Close the four finger brakes in a glove's case, and carry what sits above. Datum: middle of the case's underside; x rearward, z up.

- Base: top at z = 8.2, ±39.4 wide, from x = -73.7 to 48.7. The lanes of the four tendons' sliders are open at its top, behind the brakes. M2.5 screws at (-66, 0), (-66, ±21), (-32, ±21).
- Bladders: 43 × 13 mm, centred at x = -50, y = ±10.5 and ±31.5, held down at z = 6.9. Each lifts 45 N. Each has an ear, 4.4 mm wide, toward the middle of the case; on these ears 3 mm nipples rise at (-46, -22.5), (-46, -1.5), (-54, 1.5), (-54, 22.5).
- Board: underside at z = 12.2; M2.5 screws at x = 24 and 40, y = ±21, into the base.
- Port blocks: undersides at z = 10.7; 1.7 × 6 mm screws; ears seat at z = 16.3 at (-66, ±31.4), and at z = 13.7 at (-46.25, 34.6), (-20.75, 34.6). The front block's plugs reach forward to x = -83.5.
- Source coil: 14 × 14 mm, at (-20, -30).
- Covers: M2.5 screws, seats at z = 18, at (-50, ±28), (6, ±33), (57, ±21).

150 a year.

Bosses of several heights on top and four pads underneath make this a sintered PA12 piece. At 150 a year no tool would pay.

The plate is 2.5 mm thick. Under it, four pads of 42.8 by 12.8 mm reach down to z = 6.9 and clamp the bladders' seams, except round the ears. There glue alone holds the seam: 1 bar across a room 2.4 mm wide pulls on each side with 0.12 N per mm, which is little for bonded rubber. Holes of 4.2 mm let the nipples through.

The outer bladders push up 10.5 mm outside the nearest screws: 45 × 10.5 = 470 N mm. A rib across the plate, 3.2 mm wide and 4.5 mm high, takes this. With the plate under it, it is 7 mm deep and sees about 18 MPa, if the rest of the plate does nothing. It ends in the front cover's bosses.

Covers come off for service, so their bosses get brass inserts. The port blocks' screws cut their own thread. Their pilots are blind over the bladders, so that no screw can reach the rubber. A low frame locates the coil, with 0.6 mm of clearance.

The model, in CadQuery:

```python
"""Brake deck."""

import cadquery as cq

SMALL_PILOT = 1.35
FLOOR = 2
WALL = 2
PLAY = 0.2
FIT = 0.6
TENDON_T = 0.3
PAD = (38, 8, 1)
BRAKE_GAP = 0.3
SHOE_PLATE = (38.3, 8, 0.8)
BLADDER_L = 43
BLADDER_W = 13
FILM_T = 0.2
BLADDER_H = 1.5
SQUEEZE = 0.2
NIPPLE = (4, 9)
NIPPLE_D = 3
TAPE_SEAT = PAD[2] + BRAKE_GAP / 2
TENDON_Z = FLOOR + TAPE_SEAT
SHOE_Z = TENDON_Z + TENDON_T + BRAKE_GAP / 2
FILM_Z = SHOE_Z + PAD[2] + SHOE_PLATE[2]
BLADDER_TOP_Z = FILM_Z + FILM_T
BRAKE_TOP = BLADDER_TOP_Z + BLADDER_H - SQUEEZE  # what lies on the bladder clamps its seam on the pocket's ledge
LANE_H = 6.2
LANE_PITCH = 21
LANES = [(k - 1.5) * LANE_PITCH for k in range(4)]
BRAKE_X = -50
LANE_FROM = BRAKE_X - BLADDER_L / 2 - PLAY
STOP_X = BRAKE_X + BLADDER_L / 2 + PLAY + WALL
DECK_Z, DECK_T, DECK_HALF = FLOOR + LANE_H, 2.5, 39.4
DECK_TOP, DECK_SEAT = DECK_Z + DECK_T, DECK_Z + 1.6
DECK_SCREWS = ((-66, -LANE_PITCH), (-66, 0), (-66, LANE_PITCH), (-32, -LANE_PITCH), (-32, LANE_PITCH))
DECK_RIB = (3.2, 4.5)  # keeps the outer brakes from bending the deck open
BOARD_X = 31
BOARD_Z = DECK_TOP + 1.5
BOARD_HOLES = ((-7, -LANE_PITCH), (-7, LANE_PITCH), (9, -LANE_PITCH), (9, LANE_PITCH))
FRONT_SCREWS, REAR_SCREWS, BOSS_TOP, BOSS_D = ((BRAKE_X, -28), (BRAKE_X, 28)), ((6, -33), (6, 33), (57, -21), (57, 21)), 18, 6.5
INSERT_D, INSERT_L, CASE_SCREW_D, CASE_SCREW_HOLE = 3.5, 4, 2.5, 2.9  # INSERT_D is the hole that the insert's maker asks for; the insert's knurl is 0.4 larger
PLUG_L = 8.5
PORT_X = -75
PORT_Z = 14
PORT_EAR = (9, 31.4)
CLIP = (6.6, 2.7)
PALM_PORT = (80.4, 6.8, 5)
PALM_PORT_AT = (-33.5, 41.6)
PALM_PORT_PITCH = 25.5
PALM_EARS, EAR_T = ((-PALM_PORT_PITCH / 2, -7), (PALM_PORT_PITCH / 2, -7)), 1.6
SOURCE = (14, 14, 10)
SOURCE_AT = (-20, -30)


def posts(places, d, z0, z1):
    """Round posts, or holes, along z."""
    return cq.Workplane("XY", origin=(0, 0, z0)).pushPoints(places).circle(d / 2).extrude(z1 - z0)


def port_ears():
    return [(PORT_EAR[0], side * PORT_EAR[1]) for side in (1, -1)]


def board_screws():
    return [(BOARD_X + x, y) for x, y in BOARD_HOLES]


def ear_screws():
    """The seats of the screws that hold the two port blocks on the deck."""
    return [*((PORT_X + x, y, PORT_Z + CLIP[1] + 1.2) for x, y in port_ears()),
            *((PALM_PORT_AT[0] + x, PALM_PORT_AT[1] + y, DECK_TOP + PALM_PORT[2] - 0.4) for x, y in PALM_EARS)]


# Closes the four lanes, takes the bladders' thrust and carries everything above them
nose, tail = PORT_X - PLUG_L, REAR_SCREWS[-1][0] + 4
side = ((nose, 32.5), (LANE_FROM - WALL, DECK_HALF), (43, DECK_HALF), (tail, 25))
part = (
    cq.Workplane("XY", origin=(0, 0, DECK_Z))
    .polyline([*side, *((x, -y) for x, y in side[::-1])])
    .close()
    .extrude(DECK_T)
    .edges("|Z")
    .fillet(2)
)

pads = (
    cq.Workplane("XY", origin=(0, 0, BRAKE_TOP))
    .pushPoints([(BRAKE_X, y) for y in LANES])
    .rect(BLADDER_L - PLAY, BLADDER_W - PLAY)
    .extrude(DECK_Z - BRAKE_TOP)
)
part = part.union(pads).faces("<Z").edges().chamfer(0.2)

# With the bladder's ear toward the middle of the case
nipples = [(BRAKE_X + NIPPLE[0], y + NIPPLE[1]) if y < 0 else (BRAKE_X - NIPPLE[0], y - NIPPLE[1]) for y in LANES]
part = part.cut(posts(nipples, NIPPLE_D + 2 * FIT, BRAKE_TOP, DECK_TOP))

for x, y, top in ear_screws():
    part = part.union(posts([(x, y)], 4, DECK_TOP - 1, top - EAR_T))
    part = part.cut(posts([(x, y)], SMALL_PILOT, DECK_Z if x > STOP_X else top - 6.6, top))  # blind over the bladders, and right through behind them

part = part.cut(posts(DECK_SCREWS, 5.6, DECK_SEAT, DECK_TOP))

rib = cq.Workplane("XY", origin=(BRAKE_X, 0, DECK_TOP)).rect(DECK_RIB[0], 2 * FRONT_SCREWS[1][1]).extrude(DECK_RIB[1])
source_frame = (
    cq.Workplane("XY", origin=(*SOURCE_AT, DECK_TOP))
    .rect(SOURCE[0] + 3, SOURCE[1] + 3)
    .rect(SOURCE[0] + FIT, SOURCE[1] + FIT)
    .extrude(2)
)
part = part.union(rib).union(source_frame)

part = part.union(posts(board_screws(), 5.5, DECK_TOP, BOARD_Z))
part = part.cut(posts([*DECK_SCREWS, *board_screws()], CASE_SCREW_HOLE, DECK_Z, BOARD_Z))

# With a lead-in, and a shoulder for the insert to stop on
bosses = FRONT_SCREWS + REAR_SCREWS
part = (
    part.union(posts(bosses, BOSS_D, DECK_TOP, BOSS_TOP))
    .cut(posts(bosses, INSERT_D, BOSS_TOP - INSERT_L, BOSS_TOP))
    .cut(posts(bosses, CASE_SCREW_D + PLAY, BOSS_TOP - INSERT_L - 1.5, BOSS_TOP))
    .faces(">Z")
    .edges(cq.selectors.RadiusNthSelector(0))
    .chamfer(0.3)
)

result = part
```
